Needed: 150 caps a year that close the rear of a valve's stainless steel housing and load a stack of disc springs, 15 mm across, 8 mm high when free and giving 205 N at 6 mm. With the housing's rear face as datum, the bearing that the springs push on lies 11.1 mm inside, an M18x1 thread runs 7 mm in from the face, a 5 mm shaft turns through the middle, and a motor coupling begins 4.7 mm outside. The assembled valve is later pushed through a 22.05 mm bore, cap first, and the preload must come out right without measuring.

The preload should follow from a length on the part, so the cap screws in until a flange stops it. The springs need 6 of the 11.1 mm, so from flange to front face the cap measures 5.1 mm. Both faces are cut in one chucking, which keeps that length true.

The first 3.5 mm carry the M18x1 thread, and a 1.6 mm relief behind it lets the flange seat fully. The flange is 21.5 mm across, to pass the 22.05 mm bore, and 3 mm thick, which leaves 1.7 mm to the coupling. Two flats, 19 mm apart, take a spanner. A 7 mm hole clears the shaft by 1 mm all round.

I turn it from brass C360. A fine thread turned under load in a stainless housing could gall if the cap were stainless too.

The model, in OpenSCAD:

```openscad
// Spring cap. Threaded M18x1.
//
// z = 0 is the front face, which presses on the springs. The housing's rear face lies at z = 5.1, under the flange, and z rises out of the housing.

$fn = 96;
eps = 0.01;

M18_FINE_D = 18;

SPRING_CAP_D = 21.5;
SPRING_CAP_AF = 19;
SPRING_CAP_HOLE = 7;
SPRING_CAP_NECK = 16.5;
SPRING_CAP_IN = 5.1;
SPRING_CAP_FLANGE = 3;
THREAD_RELIEF = 1.6;

THREAD_CHAMFER = 0.7;
FLANGE_CHAMFER_IN = 0.2;
FLANGE_CHAMFER_OUT = 0.5;

SPRING_CAP_TOP = SPRING_CAP_IN + SPRING_CAP_FLANGE;

// What lies between the turned profile and the z axis.
module half_section() {
    polygon([
        [0, 0],
        [M18_FINE_D / 2 - THREAD_CHAMFER, 0],
        [M18_FINE_D / 2, THREAD_CHAMFER],
        [M18_FINE_D / 2, SPRING_CAP_IN - THREAD_RELIEF],
        [SPRING_CAP_NECK / 2, SPRING_CAP_IN - THREAD_RELIEF],
        [SPRING_CAP_NECK / 2, SPRING_CAP_IN],
        [SPRING_CAP_D / 2 - FLANGE_CHAMFER_IN, SPRING_CAP_IN],
        [SPRING_CAP_D / 2, SPRING_CAP_IN + FLANGE_CHAMFER_IN],
        [SPRING_CAP_D / 2, SPRING_CAP_TOP - FLANGE_CHAMFER_OUT],
        [SPRING_CAP_D / 2 - FLANGE_CHAMFER_OUT, SPRING_CAP_TOP],
        [0, SPRING_CAP_TOP]
    ]);
}

// Leaves a tongue of that width across x, from zs[0] to zs[1].
module flats(width, zs) {
    for (side = [-1, 1])
        translate([side * (width / 2 + 10), 0, (zs[0] + zs[1]) / 2])
            cube([20, 40, zs[1] - zs[0] + 2 * eps], center = true);
}

difference() {
    rotate_extrude() half_section();
    translate([0, 0, -eps])
        cylinder(d = SPRING_CAP_HOLE, h = SPRING_CAP_TOP + 2 * eps);
    flats(SPRING_CAP_AF, [SPRING_CAP_IN, SPRING_CAP_TOP]);
}
```
